- Joins a steering servo's shaft to a sprung arm: holds 0.22 N m, gives way below 0.45, lets the arm turn 47° each way to a stop, and brings it back.
- Datum: shaft axis, 0.4 above the cover; arm toward −y; mm.
- Shaft: 15 serrations, 4.8 over 4.1, z −1.4 to 0.6. The arm must stand 8° round from the shaft's own neutral mark, counter-clockwise seen from above. The cover's hole is 7.4.
- Arm: PA6-GF30, underside at z 0.9, with two lobes on ±x. From each lobe's middle its face is flat to 3°, rises 0.05 a degree to 15°, then 0.085 to 25°, where the lobe ends behind; in front it climbs on to z 4.75 at 70°. At the back a recess, 38° wide, reaches z 6.5.
- Arm's bores: 6.95 up to z 1.5, then 4.15 for 1.6 through the floor of the spring's well. This floor is 7.3 across and hangs between the lobes, inside the hub's rim.
- Spring: presses the arm down with 46 N, and 71 N when lifted 2.7.
- Washer at z 13.1, clamped by a 2 mm screw.
- Greased; 100,000 a year.

The spring pushes down and the arm must find its own centre, so the hub is a cup whose rim is a cam. Acetal slides well on glass-filled nylon, and moulding gives the helical faces for nothing.

Two valleys take the arm's lobes. Their seats rise 0.085 mm a degree, which holds 46 × 0.085 × 57.3 = 224 N mm without any friction. Past them the rim eases to 0.05 a degree, so 47° of turn lifts the arm by only 2.7.

At 47° the lobes meet a tooth at the back, 36° wide. They are still on the ramps there, so the spring always drives them home. The tooth's top edge is chamfered by 0.4 to find its recess again.

A 4 mm post guides the arm and carries the washer at z 13.1, so the screw clamps the hub and not the arm. The socket is 0.06 tight on the serrations and turned by 8° to set the arm. A 6.8 neck passes the cover with 0.3 all round.

CAD program (CadQuery, mm):

```python
"""Saver hub, with z 0 at the brief's datum.

SPLINE_Z, HUB_Z, CORE_TOP, ARM_Z and WASHER_Z are heights over the servo's underside; the datum lies at HUB_Z.
"""

import math
import cadquery as cq

DRAFT = 0.6  # least draft of a moulded wall
LEAD_IN = 0.3  # chamfer of bores and spigots
FINE_LEAD_IN = 0.2
SPLINE_TEETH, SPLINE_D, SPLINE_ROOT_D, SPLINE_Z, SPLINE_L, SPLINE_PRESS = 15, 4.8, 4.1, 30.7, 2.0, 0.06
HORN_SET = 8  # degrees that the arm stands round from the shaft's neutral mark; the socket's serrations are turned back by as much
HUB_Z, HUB_D = 32.1, 9.4
CORE_D, CORE_TOP, GUIDE_D, GUIDE_PLAY = 6.8, 33.45, 4, 0.15
ARM_Z = 33
WELL_FLOOR_D = 7.3
YIELD, SEAT_ANGLE, SEAT_RISE, RAMP_RISE = 47, 10, 0.085, 0.05
LOBE_TIP, LOBE_BAND, CREST_ANGLE = 3, 12, 70  # the arm's lobe: half its flat tip, and the band that slides on the ramp
CAM_GAP, STOP_FACE = 0.15, 1.3  # at rest the arm sits on the seats alone
TOOTH_CHAMFER = 0.4
LIFT = SEAT_ANGLE * SEAT_RISE + (YIELD - SEAT_ANGLE) * RAMP_RISE
SEAT_FROM, SEAT_TO = LOBE_TIP + LOBE_BAND, LOBE_TIP + LOBE_BAND + SEAT_ANGLE
SEAT_LOW = LOBE_BAND * RAMP_RISE
SEAT_HIGH = SEAT_LOW + SEAT_ANGLE * SEAT_RISE
CREST, TOOTH = SEAT_HIGH + (CREST_ANGLE - SEAT_TO) * RAMP_RISE, SEAT_HIGH + LIFT + STOP_FACE
VALLEY = SEAT_FROM - (SEAT_LOW + CAM_GAP) / SEAT_RISE
HUB_TRACK = [(-90, CREST), (-CREST_ANGLE, CREST), (-SEAT_TO, SEAT_HIGH), (-VALLEY, -CAM_GAP), (VALLEY, -CAM_GAP), (SEAT_TO, SEAT_HIGH),
             (SEAT_TO + YIELD, SEAT_HIGH + YIELD * RAMP_RISE), (SEAT_TO + YIELD, TOOTH), (90, TOOTH)]
WASHER_Z = 45.2
WASHER_HOLE = 2.2


def drafted_disc(d, z0, z1, angle=DRAFT):
    """Extrudes a circle from z0 up to z1, narrowing by the draft angle as it goes."""
    return cq.Workplane("XY", origin=(0, 0, z0)).circle(d / 2).extrude(z1 - z0, taper=angle)


def polar(r, degrees):
    return r * math.cos(math.radians(degrees)), r * math.sin(math.radians(degrees))


def serration(grow=0.0, first=0.0):
    step = 360 / SPLINE_TEETH
    tooth = [(SPLINE_ROOT_D, -0.38), (SPLINE_D, -0.14), (SPLINE_D, 0.14), (SPLINE_ROOT_D, 0.38)]
    return [polar(d / 2 + grow, first + (k + part) * step) for k in range(SPLINE_TEETH) for d, part in tooth]


def cam(track):
    """The ring that lies under a track of the saver and its mirror image; each flank is lofted through radial sections."""
    inner, outer, foot = CORE_D / 2 - 0.4, HUB_D / 2 + 0.4, -2

    def section(angle, z):
        corners = [(inner, foot), (outer, foot), (outer, z), (inner, z)]
        return cq.Wire.makePolygon([cq.Vector(*polar(r, angle), h) for r, h in corners], close=True)

    ring = cq.Workplane("XY")
    for (a0, z0), (a1, z1) in zip(track, track[1:]):
        if z0 == z1:
            ring = ring.union(cq.Workplane(obj=cq.Solid.revolve(section(a0, z0), [], a1 - a0, cq.Vector(0, 0, 0), cq.Vector(0, 0, 1))))
        elif a1 > a0:
            sections = [section(a0 + (a1 - a0) * k / 6, z0 + (z1 - z0) * k / 6) for k in range(7)]
            ring = ring.union(cq.Workplane(obj=cq.Solid.makeLoft(sections)))
    return ring.mirror("YZ", union=True)


foot, core_top, tooth_top, top = SPLINE_Z - HUB_Z, CORE_TOP - HUB_Z, ARM_Z + TOOTH - HUB_Z, WASHER_Z - HUB_Z

# Cup whose rim is the cam, open for the floor of the spring's well
tip_r = HUB_D / 2 - TOOTH_CHAMFER
cup = (
    cam(HUB_TRACK)
    .translate((0, 0, ARM_Z - HUB_Z))
    .intersect(drafted_disc(HUB_D, 0, top))
    .intersect(cq.Workplane(obj=cq.Solid.makeCone(tip_r + tooth_top, tip_r, tooth_top)))
    .cut(drafted_disc(WELL_FLOOR_D + GUIDE_PLAY, core_top, top, -DRAFT))
)

# Neck that reaches into the cover, core and post that guide the arm
core, post = CORE_D / 2, GUIDE_D / 2 - math.tan(math.radians(DRAFT)) * (top - core_top)
neck = (
    cq.Workplane("XZ")
    .polyline([(0, foot), (core - FINE_LEAD_IN, foot), (core, foot + FINE_LEAD_IN), (core, core_top), (GUIDE_D / 2, core_top),
               (post, top - FINE_LEAD_IN), (post - FINE_LEAD_IN, top), (0, top)])
    .close()
    .revolve(360, (0, 0, 0), (0, 1, 0))
)

# Socket that is pushed tight on the output shaft
socket = (
    cq.Workplane("XY", origin=(0, 0, foot))
    .polyline(serration(-SPLINE_PRESS / 2, -HORN_SET))
    .close()
    .extrude(SPLINE_L)
)
mouth_r = (SPLINE_ROOT_D + 0.2) / 2
mouth = cq.Workplane(obj=cq.Solid.makeCone(mouth_r + LEAD_IN, mouth_r - 0.1, LEAD_IN + 0.1, pnt=cq.Vector(0, 0, foot)))

result = (
    cup.union(neck)
    .cut(socket)
    .cut(mouth)
    .cut(drafted_disc(WASHER_HOLE + 0.2, foot + SPLINE_L, top))
)
```
